A 20 kV line insulator has a load-bearing core that needs a weatherproof, insulating cover. Water reaching the core's rod would let current track along it and break it.

Datum: mid-length, on the axis. The rod is 15.3 mm in diameter. Steel barrels of 25 mm diameter start 100 mm either side and run to 165 mm. From 105 mm outward they are pressed down to 24.3 mm, leaving eight low lengthwise ridges. Each barrel mouth has a small open flare round the rod. The cover may reach 160 mm either side and measure 110 mm across.

Between the bare steel ends we need at least 600 mm along the surface and 220 mm through air, for a highest system voltage of 24 kV and 125 kV impulses. The cover carries no pull. It hangs upright, one known end up, or lies level, for 30 years in rain, ice and sun. The core stands 170 °C. Volume is 50,000 a year.

One piece without joints keeps water out best, so silicone is injected and cured round the primed core, filling the flares too. Silicone beads water and stands sunlight.

The cover is 290 mm long, plus a 1.5 mm lip at each end. Nine sheds at 25 mm pitch alternate between 90 and 65 mm diameter, giving about 720 mm of surface path and 310 mm through air. Large rims stay 48 mm apart, so drips and icicles do not easily bridge them.

Upper faces slope 9° to drain. Undersides slope 2°, so the sheds taper and release from a mould split along the axis. Roots and rims are rounded.

Rubber over the rod is 3.35 mm thick, and 6.1 mm in the end bays beside the barrel mouths, where the field is highest. Collars of 34 mm diameter carry the seal on to 45 mm from each barrel mouth.

The gate boss sits on the parting line, 11 mm off centre, clear of the middle shed.

The part in CadQuery (millimetres):

```python
"""Housing. Silicone housing, moulded round the crimped core."""

from math import radians, tan
import cadquery as cq

BORE_D = 15.5  # the fittings' bores, a stock drill
ROD_PLAY = 0.2  # the ground rod slips in until it is crimped
ROD_D = BORE_D - ROD_PLAY
ROD_L = 344
BARREL_D = 25
ROD_GRIP = 72  # rod's length in each barrel, whose mouth lies under the end shed
MOUTH_FLARE = 0.5  # leads the rod in and takes a wedge of rubber
FLARE_L = 2
MOUTH_R = 1.5  # eases the electric field at the barrel's edge
DIES = 8
CRIMP_START = 5  # the mouth stays open and cannot notch the rod
CRIMP_END = 65
CRIMP_DEPTH = 0.35
CRIMP_BITE = 0.2  # the crimped bore is this much under the rod
ENTRY_BITE = 0.15  # lighter where the rod carries the whole pull
ENTRY_L = 15
RIDGE_W = 0.8  # at the crest
RIDGE_SLOPE = 50
HOUSING_L = 290
SHEDS = 9
SHED_PITCH = 25
LARGE_D = 90
SMALL_D = 65
RIM_T = 2
RIM_R = 0.8
TOP_SLOPE = 9
UNDER_SLOPE = 2
SHEATH_D = 22
ROOT_R = 2
END_BAY_D = 27.5
END_ROOT_R = 4
COLLAR_D = 34
COLLAR_BEVEL = 4
COLLAR_R = 4
LIP_L = 1.5
LIP_D = 25.6
RING_X = 121
RING_H = 0.2
SEAM_W = 0.4
SEAM_H = 0.15
GATE_X = 11
GATE_D = 10
GATE_H = 1.5
GATE_R = 1
MOUTH_X = ROD_L / 2 - ROD_GRIP
RIMS = [((i - SHEDS // 2) * SHED_PITCH, (SMALL_D if i % 2 else LARGE_D) / 2) for i in range(SHEDS)]  # along, radius


def make_core_rod():
    """Glass-fibre rod along X."""
    return cq.Workplane("YZ", origin=(-ROD_L / 2, 0, 0)).circle(ROD_D / 2).extrude(ROD_L)


def make_crimped_barrel():
    """Barrel of the end fitting along X, as crimped on the rod, from the mouth at the origin."""
    r = BORE_D / 2
    entry, tight = (ROD_D - ENTRY_BITE) / 2, (ROD_D - CRIMP_BITE) / 2
    barrel = cq.Workplane("YZ").circle(BARREL_D / 2).extrude(CRIMP_END).faces("<X").edges().fillet(MOUTH_R)
    # Bore with a lead-in; the crimp closes it on the rod and runs out toward the mouth
    bore = (
        cq.Workplane("XY")
        .polyline([(0, 0), (CRIMP_END, 0), (CRIMP_END, tight), (CRIMP_START + ENTRY_L, tight),
                   (CRIMP_START, entry), (FLARE_L, r), (0, r + MOUTH_FLARE)])
        .close()
        .revolve(360, (0, 0, 0), (1, 0, 0))
    )
    # The dies sink in, and their eased edges leave low ridges between them
    slope, foot = tan(radians(RIDGE_SLOPE)), BARREL_D / DIES
    dies = (
        cq.Sketch()
        .circle(BARREL_D)
        .circle(BARREL_D / 2 - CRIMP_DEPTH, mode="s")
        .parray((BARREL_D + RIDGE_W * slope) / 2, 180 / DIES, 360, DIES)
        .polygon([(0, 0), (-foot * slope, foot), (-foot * slope, -foot), (0, 0)], mode="s")
        .reset()
    )
    crimp = (
        cq.Workplane("YZ", origin=(CRIMP_START, 0, 0))
        .placeSketch(dies)
        .extrude(CRIMP_END - CRIMP_START)
    )
    return barrel.cut(bore).cut(crimp)


def housing_body():
    """Solid sheath, sheds and collars along X; the mould parts on XY, and -X is up in service."""
    end, collar, lip = HOUSING_L / 2, COLLAR_D / 2, LIP_D / 2
    bays = [collar, END_BAY_D / 2, *[SHEATH_D / 2] * (SHEDS - 3), END_BAY_D / 2, collar]
    nose = [(end - COLLAR_BEVEL, collar, COLLAR_R), (end, collar - COLLAR_BEVEL, 0), (end, lip, 0),
            (end + LIP_L, lip, 0), (end + LIP_L, 0, 0)]
    corners = [(-x, r, blend) for x, r, blend in reversed(nose)]  # along, radius, fillet
    for i, (x, rim) in enumerate(RIMS):
        root = END_ROOT_R if i in (0, SHEDS - 1) else ROOT_R
        top, under = x - RIM_T / 2, x + RIM_T / 2
        corners += [(top - (rim - bays[i]) * tan(radians(TOP_SLOPE)), bays[i], root), (top, rim, RIM_R),
                    (under, rim, RIM_R), (under + (rim - bays[i + 1]) * tan(radians(UNDER_SLOPE)), bays[i + 1], root)]
    corners += nose

    points = [(x, r) for x, r, _ in reversed(corners)]
    profile = cq.Sketch().polygon(points + points[:1])
    for x, r, blend in corners:
        if blend:
            profile.reset().vertices(cq.selectors.NearestToPointSelector((x, r, 0))).fillet(blend)
    outline = profile.reset().wires().val()
    housing = cq.Workplane(obj=outline).toPending().revolve(360, (0, 0, 0), (1, 0, 0))

    seam = (
        cq.Workplane(obj=outline.offset2D(SEAM_H)[0])
        .toPending()
        .extrude(SEAM_W)
        .translate((0, 0, -SEAM_W / 2))
        .intersect(cq.Workplane("XY").box(HOUSING_L - COLLAR_BEVEL, 2 * LARGE_D, LARGE_D))
    )
    housing = housing.union(seam).union(seam.mirror("XZ"))
    for x in (-RING_X, RING_X):
        ring = cq.Workplane("YZ", origin=(x - SEAM_W / 2, 0, 0)).circle(collar + RING_H).extrude(SEAM_W)
        housing = housing.union(ring)

    # Boss at the gate
    boss = (
        cq.Workplane("XZ", origin=(GATE_X, 0, 0))
        .circle(GATE_D / 2)
        .extrude(SHEATH_D / 2 + GATE_H)
        .faces("<Y")
        .edges()
        .fillet(GATE_R)
    )
    return housing.union(boss)


barrel = make_crimped_barrel().translate((MOUTH_X, 0, 0))

result = (
    housing_body()
    .cut(make_core_rod())
    .cut(barrel)
    .cut(barrel.rotate((0, 0, 0), (0, 0, 1), 180))
)
```
